- Job: feed one line to eight socket contacts in an outlet bank, 16 A in all, in 60 °C air at no more than 4 A/mm².
- Datum: middle of the bank, x along it, z up toward the outlets.
- Contacts sit on top, each on a 1.4 mm rivet. Rivets are at x −97.3 and 97.3, y −7; x −56.5, −8.5 and 39.5, y −15.4; x −39.5, 8.5 and 56.5, y 1.4.
- An earth strip winds alongside, its near edge 4.9 mm from the rivets' line on the +y side. Keep 2.5 mm from it.
- The supply wire has a locking receptacle for a 9.5 × 1.2 mm tab pointing down, at x −108, y −13.3.
- Pulling a plug loads each rivet with up to 20 N.
- 24,000 a year.

The rivets lie on three levels 8.4 mm apart, so a straight strip cannot reach them all without crossing the earth strip. This one winds from rivet to rivet at a constant 5.4 mm width and keeps 2.8 mm from its neighbour.

The tab fixes the thickness at 1.2 mm, and one thickness lets rail and tab come from the same strip. The section is 6.5 mm², so 16 A gives 2.5 A/mm². Beside a 1.5 mm rivet hole, 3.9 × 1.2 mm remains and the figure is 3.4.

Copper is pierced and blanked, the tab is bent down, and the piece is tinned for soldering and for the receptacle. The tab reaches 17 mm below the rail's top and has a 2 mm hole for the receptacle's lock. Where the strip winds, its corners are rounded, 3.5 mm outside and 1 mm inside.

The part in FreeCAD (millimetres):

```python
"""Line rail."""

import math

import FreeCAD as App
import Part
from FreeCAD import Vector

C13_SEAT, C19_SEAT = 2.5, 4
C13_PITCH, C13_STAGGER, C13_Y, C19_X = 48, 22.4, 8.4, 101.3
NEAR_X = [C13_PITCH * i - C13_STAGGER / 2 for i in (-1, 0, 1)]
C13_AT = [(x, -C13_Y) for x in NEAR_X] + [(-x, C13_Y) for x in NEAR_X]
RAIL_T, RAIL_R, LANE = 1.2, (3.5, 1), 7  # radii of outer and inner corners
# its lane, the edge without and the edge with the tab, and its far end
LINE_RAIL = (-1, -4.9, -10.3, C19_X - 1)  # 6.5 mm2 for 16 A, 4.7 beside a rivet
TAG_X, TAG_W, TAG_OUT, TAG_L, TAG_HOLE = 108, 9.5, 3, 17, (2, 5.5)  # IEC 61210 tab 9.5 x 1.2, with the hole that its receptacle locks in
TAG_FLAT = TAG_OUT - 1.5 * RAIL_T  # where the tab's bend begins
C13_EYE = 5.2
RIVET_HOLE = 1.5


def rounded(corners):
    """An outline from its (x, y, radius) corners, all of them square."""
    edges, points = [], []
    neighbours = zip(corners[-1:] + corners[:-1], corners, corners[1:] + corners[:1])
    for before, (x, y, r), after in neighbours:
        corner = Vector(x, y, 0)
        back = (Vector(before[0], before[1], 0) - corner).normalize() * r
        ahead = (Vector(after[0], after[1], 0) - corner).normalize() * r
        start, end = corner + back, corner + ahead
        middle = corner + (back + ahead) * (1 - math.sqrt(0.5))
        if points:
            edges.append(Part.makeLine(points[-1], start))
        if r:
            edges.append(Part.Arc(start, middle, end).toShape())
        points += [start, end]
    edges.append(Part.makeLine(points[-1], points[0]))
    return Part.Wire(edges)


def rivet_spots(lane):
    reach = C13_EYE - C13_SEAT
    spots = [(x + (reach if y < 0 else -reach), y + lane * LANE) for x, y in C13_AT]
    return spots + [(x, lane * LANE) for x in (-C19_X + C19_SEAT, C19_X - C19_SEAT)]


def rail_edge(y, other):
    """Corners of an edge that runs y beside the earth pins: it winds under both rows, between the C19s."""
    stops, corners = [(-C19_X + C19_SEAT, 0), *sorted(C13_AT), (C19_X - C19_SEAT, 0)], []
    for (x0, y0), (x1, y1) in zip(stops, stops[1:]):
        x = (x0 + x1) / 2 + y * (-1 if y1 > y0 else 1)
        first, second = RAIL_R[::-1] if (y1 > y0) == (y > other) else RAIL_R
        corners += [(x, y0 + y, first), (x, y1 + y, second)]
    return corners


def rail_corners(plain, tagged, end, reach):
    """A rail's outline, with that much of its tab lying flat."""
    start, root, tip, r = -TAG_X - TAG_W / 2, -TAG_X + TAG_W / 2, tagged - reach, RAIL_R[1]
    return [(start, plain, r), *rail_edge(plain, tagged), (end, plain, r), (end, tagged, r),
            *rail_edge(tagged, plain)[::-1], (root, tagged, r), (root, tip, 0), (start, tip, 0)]


def make_tag():
    x = -TAG_W / 2
    centre = Vector(x, TAG_FLAT, -2 * RAIL_T)
    diagonal = Vector(0, 1, 1).normalize()
    outer_start = Vector(x, TAG_FLAT, 0)
    outer_end = Vector(x, TAG_OUT + RAIL_T / 2, -2 * RAIL_T)
    inner_start = Vector(x, TAG_OUT - RAIL_T / 2, -2 * RAIL_T)
    inner_end = Vector(x, TAG_FLAT, -RAIL_T)
    outline = Part.Wire([
        Part.makeLine(Vector(x, 0, 0), outer_start),
        Part.Arc(outer_start, centre + diagonal * (2 * RAIL_T), outer_end).toShape(),
        *Part.makePolygon([
            outer_end,
            Vector(x, TAG_OUT + RAIL_T / 2, -TAG_L),
            Vector(x, TAG_OUT - RAIL_T / 2, -TAG_L),
            inner_start,
        ]).Edges,
        Part.Arc(inner_start, centre + diagonal * RAIL_T, inner_end).toShape(),
        *Part.makePolygon([inner_end, Vector(x, 0, -RAIL_T), Vector(x, 0, 0)]).Edges,
    ])
    tag = Part.Face(outline).extrude(Vector(TAG_W, 0, 0))
    tip_corners = [
        edge for edge in tag.Edges
        if edge.BoundBox.ZMax < -TAG_L + 0.01 and edge.BoundBox.XLength < 0.01
    ]
    tag = tag.makeFillet(RAIL_R[1], tip_corners)
    hole = Part.makeCylinder(
        TAG_HOLE[0] / 2, TAG_OUT + RAIL_T, Vector(0, 0, TAG_HOLE[1] - TAG_L), Vector(0, 1, 0)
    )
    return tag.cut(hole)


lane, plain, tagged, end = LINE_RAIL

strip = Part.Face(rounded(rail_corners(plain, tagged, end, TAG_FLAT))).extrude(Vector(0, 0, -RAIL_T))
strip = strip.cut([
    Part.makeCylinder(RIVET_HOLE / 2, 3 * RAIL_T, Vector(x, y, -2 * RAIL_T))
    for x, y in rivet_spots(lane)
])
tag = make_tag()
tag.Placement = App.Placement(Vector(-TAG_X, tagged, 0), App.Rotation(Vector(0, 0, 1), 180))

result = strip.fuse(tag).removeSplitter()
Part.show(result)
```
